Under a robot's base a 2 mm sheet-steel plate closes the service opening. We need its seal. Datum: the base's turning axis, x rearward. The opening is a Ø116 circle joined to a rectangle from x −83 to 0, 82 mm wide, with R7 corners. The plate overlaps it by 14 mm round the circle and 12 mm round the rectangle.

Nine M4 screws: six on a 65 mm radius at ±25°, ±75° and ±125°, and three at (−78, ±46) and (−88, 0). Each passes through a steel ring, 7 mm outside and 2 mm high, that sets the gap.

The seat lies only 9 mm above the table, and plate and 4 mm screw heads must fit in there too. Coolant can stand under the foot, and the joint has to hold against a metre of water. Quantity: 3,000 a year.

A 2 mm plate bends easily between its screws, even at a spacing of about 55 mm, so the seal must be soft. I use closed-cell nitrile foam, 3 mm thick, which the rings let down to 2 mm. Height allows this: 9 − 2 − 2 − 4 leaves 1 mm between the screw heads and the table.

The foam covers the plate's whole lap, 14 mm round the circle and 12 mm round the rectangle. The wide band gives water a long way to go from the plate's edge, and the outer edge lines up with the plate, which makes it easy to place from below.

The holes are 6.8 mm, so the 7 mm rings grip and do not drop out while the plate is lifted on. Where a screw stands close to the opening, a 14 mm lobe keeps foam all round its ring. The screw holes are still the short way in: water can creep under a head and past the ring. The three front screws stand 5 mm from the opening, so only 5 − 3.5 = 1.5 mm of squeezed foam is left there; the rest of the lobe hangs over the opening. All nine screws must therefore go in with sealant under their heads. One steel-rule die cuts outline, opening and holes together.

CAD program (CadQuery, mm):

```python
"""Bottom gasket."""

import math
import cadquery as cq


def polar(radius, angle):
    return radius * math.cos(math.radians(angle)), radius * math.sin(math.radians(angle))


FOAM, FOAM_SEAM = 3, 2  # closed-cell nitrile foam, soft enough for rims whose screws are far apart
GASKET_SPACER, FOAM_GRIP = (4.3, 7, FOAM_SEAM), 0.2  # pressed into a smaller hole in the foam at each screw, it sets the squeeze
HATCH, HATCH_NOSE, HATCH_HALF, HATCH_LAP = 58, 83, 41, 14  # opening in the floor, and the bottom plate's lap
RIM_SCREWS = [polar(65, a) for a in (-125, -75, -25, 25, 75, 125)]
NOSE_SCREWS = [(-78, -46), (-88, 0), (-78, 46)]


def hatch_outline(margin, thick):
    lap = min(margin, 12)
    nose = (
        cq.Workplane("XY")
        .center(-HATCH_NOSE / 2, 0)
        .rect(HATCH_NOSE + 2 * lap, 2 * (HATCH_HALF + lap))
        .extrude(thick)
        .edges("|Z")
        .fillet(7 + lap)
    )
    return cq.Workplane("XY").circle(HATCH + margin).extrude(thick).union(nose)


def gasket(outline, opening, thick, hole, lobe):
    # only the lobes at the nose reach into the opening
    lobes = cq.Workplane("XY").pushPoints(NOSE_SCREWS).circle(lobe / 2).extrude(thick)
    holes = cq.Workplane("XY").pushPoints(RIM_SCREWS + NOSE_SCREWS).circle(hole / 2).extrude(thick)
    return outline.cut(opening.cut(lobes)).cut(holes)


outline = hatch_outline(HATCH_LAP, FOAM)
opening = hatch_outline(0, FOAM)

result = gasket(outline, opening, FOAM, GASKET_SPACER[1] - FOAM_GRIP, 2 * GASKET_SPACER[1])
```
